- Covers the top of a robot's base and forms the back wall of the slot through which its laser scanner looks.
- Datum: the floor under the drive axle's middle; y rearward, z up, in mm.
- Below: a skirt rim at z 138, 382 × 440 outside, 3 thick. Above: a deck at z 190, with 4.5 holes at (±135, −81) and (±45, 195).
- Scanner: 70 across at (0, −158), z 140 to 182; it needs about 220° of view.
- Tyres rise to z 172 and reach x ±171.
- Posts at (±66, ±72), spring rods at (±98, 36) and cables pass up to the deck.
- Three sensors snap into a 3 wall, facing rearward at z 167: 16 holes at x ±45, a 10 hole at x 0.
- Spills run down onto it; a V0 plastic is needed.
- 1,000 a year.

The scanner wants the body set back in front, while the tyres need width at the sides. So the cover is a low lid, z 138 to 150, from which a narrower waist rises to the deck. The waist's front lies at y −92, behind the scanner, which gives it about 220°. Its sides are 354 mm apart outside, and clear the tyres by over 2 mm.

It is one ABS V0 moulding with 3 mm walls, drafted 3° on the lid and 1.5° on the waist, so it leaves the mould straight up. The three sensor holes lie across that pull. They are drilled in a jig, which saves slides in the mould.

The roof is open in the middle for posts, springs and cables. Four bosses under its rim take tapping screws through the deck. Six thin fins hang inside the skirt's rim and keep the two outlines in line without screws.

CAD program (CadQuery, mm):

```python
"""Base cover."""

import math
import cadquery as cq

WALL = 3
CORNER = WALL / 2
FULL = 0.73  # fullness of the corners in plan; 0.55 is a circle
BASE_HALF, BASE_END, BASE_FLAT = 191, 220, 60
SKIRT_TOP = 138
BASE_TOP, COVER_ROUND = 150, 8
WAIST_HALF, WAIST_FRONT, WAIST_REAR, WAIST_DRAFT = 177, -92, 206, 1.5  # the wall behind the lidar slot
BODY_FOOT = 190
LIDAR_Y = -158
LIDAR_D = 70
REAR_SENSOR_Z, SONAR_X, SONAR_D, BEACON_D = 167, 45, 16, 10
COVER_BOSS, COVER_BOSSES = 12, [(-135, -81), (135, -81), (-45, 195), (45, 195)]
SIDES = (1, -1)  # left, right
PILOT = {2.2: 1.85, 2.9: 2.35, 3.9: 3.15}


def sin(degrees):
    return math.sin(math.radians(degrees))


def cos(degrees):
    return math.cos(math.radians(degrees))


def tan(degrees):
    return math.tan(math.radians(degrees))


WAIST_FACE = cq.Plane(
    origin=(0, WAIST_REAR - (REAR_SENSOR_Z - BASE_TOP) * tan(WAIST_DRAFT), REAR_SENSOR_Z),
    xDir=(1, 0, 0),
    normal=(0, cos(WAIST_DRAFT), sin(WAIST_DRAFT)),
)


def taper(at, d, length, draft=1.0):
    """A boss or core pin, d across at its tip and wider toward its root."""
    return cq.Solid.makeCone(d / 2, d / 2 + length * tan(draft), length, cq.Vector(*at), cq.Vector(0, 0, 1))


def corner(a, via, b):
    """The control points of a full corner that follow its start a."""
    return [tuple(p + (v - p) * FULL for p, v in zip(end, via)) for end in (a, b)] + [b]


def plan(z, half, y0, y1, front, rear, inset=0.0):
    """A level section with full corners. front, rear: half width of the flat, and y where the corner meets the side."""
    half, y0, y1 = half - inset, y0 + inset, y1 - inset
    (fx, fy), (rx, ry) = front, rear
    return (
        cq.Workplane("XY", origin=(0, 0, z))
        .moveTo(-fx, y0)
        .lineTo(fx, y0)
        .bezier(corner((fx, y0), (half, y0), (half, fy)), includeCurrent=True)
        .lineTo(half, ry)
        .bezier(corner((half, ry), (half, y1), (rx, y1)), includeCurrent=True)
        .lineTo(-rx, y1)
        .bezier(corner((-rx, y1), (-half, y1), (-half, ry)), includeCurrent=True)
        .lineTo(-half, fy)
        .bezier(corner((-half, fy), (-half, y0), (-fx, y0)), includeCurrent=True)
        .close()
    )


def fin(at, inward, top, reach=7, hang=6):
    """A locating fin in a cover: at lies on the wall's inside at the rim, and the fin hangs into the shell below."""

    def section(z, a, b, t):
        plane = cq.Plane(origin=(at[0], at[1], z), xDir=inward, normal=(0, 0, 1))
        return cq.Workplane(plane).moveTo((a + b) / 2, 0).rect(b - a, t).val()

    nose = cq.Solid.makeLoft([section(at[2] - hang, 1.2, reach, 1.4), section(at[2], 0.3, reach + 0.2, 1.6)], True)
    root = cq.Solid.makeLoft(
        [section(at[2], -1, reach + 0.2, 1.6), section(top, -1, reach + 1, 1.6 + (top - at[2]) * tan(1.5))], True
    )
    return cq.Workplane(obj=nose), cq.Workplane(obj=root)


def base_plan(z, inset):
    return plan(z, BASE_HALF, -BASE_END, BASE_END, (BASE_FLAT, -BASE_FLAT), (BASE_FLAT, BASE_FLAT), inset)


def waist_plan(z, inset):
    return plan(z, WAIST_HALF, WAIST_FRONT, WAIST_REAR, (145, -62), (BASE_FLAT, BASE_FLAT), inset)


def cover_body(t):
    base = [base_plan(z, t + (z - SKIRT_TOP) * tan(3)).val() for z in (SKIRT_TOP - t, BASE_TOP - t)]
    waist = [waist_plan(z, t + (z - BASE_TOP) * tan(WAIST_DRAFT)).val() for z in (BASE_TOP - 5, BODY_FOOT - t)]
    # the edges where the waist stands on the base
    waist_foot = cq.selectors.BoxSelector(
        (-WAIST_HALF - 1, WAIST_FRONT - 1, BASE_TOP - t - 1),
        (WAIST_HALF + 1, WAIST_REAR + 1, BASE_TOP - t + 1),
        boundingbox=True,
    )
    return (
        cq.Workplane(obj=cq.Solid.makeLoft(base, True))
        .edges(">Z")
        .fillet(COVER_ROUND - t)
        .union(cq.Workplane(obj=cq.Solid.makeLoft(waist, True)))
        .edges(waist_foot)
        .fillet(CORNER + t)
        .edges(">Z")
        .fillet(CORNER + WALL - t)
    )


REAR_SENSOR_HOLES = [(-SONAR_X, SONAR_D), (0, BEACON_D), (SONAR_X, SONAR_D)]

part = cover_body(0).cut(cover_body(WALL))

# the roof is open for posts, springs and cables
part = part.cut(waist_plan(BODY_FOOT - 5, 20).extrude(6))
part = part.cut(
    cq.Workplane("XY", origin=(0, WAIST_FRONT + 37, BODY_FOOT - 5)).rect(210, 60).extrude(6).edges("|Z").fillet(6)
)
part = part.cut(cq.Workplane("XY", origin=(0, LIDAR_Y, SKIRT_TOP)).circle((LIDAR_D + 2) / 2).extrude(20))

for x, y in COVER_BOSSES:
    part = part.union(cq.Workplane(obj=taper((x, y, BODY_FOOT - COVER_BOSS), 7.5, COVER_BOSS - 2)))
for x, y in COVER_BOSSES:
    pin = taper((x, y, BODY_FOOT - COVER_BOSS - 1), PILOT[3.9] - 0.2, COVER_BOSS + 2, 0.5)
    part = part.cut(cq.Workplane(obj=pin))

spots = [((side * (BASE_HALF - WALL), y, SKIRT_TOP), (-side, 0, 0)) for side in SIDES for y in (-30, 30)]
spots += [((x, WALL - BASE_END, SKIRT_TOP), (0, 1, 0)) for x in (-50, 50)]
mid_wall = cover_body(WALL / 2)
for at, inward in spots:
    nose, root = fin(at, inward, BASE_TOP)
    part = part.union(root.intersect(mid_wall)).union(nose)

for x, d in REAR_SENSOR_HOLES:
    part = part.cut(
        cq.Workplane(WAIST_FACE).workplane(offset=-WALL - 1).moveTo(x, 0).circle(d / 2).extrude(WALL + 2)
    )

result = part
```
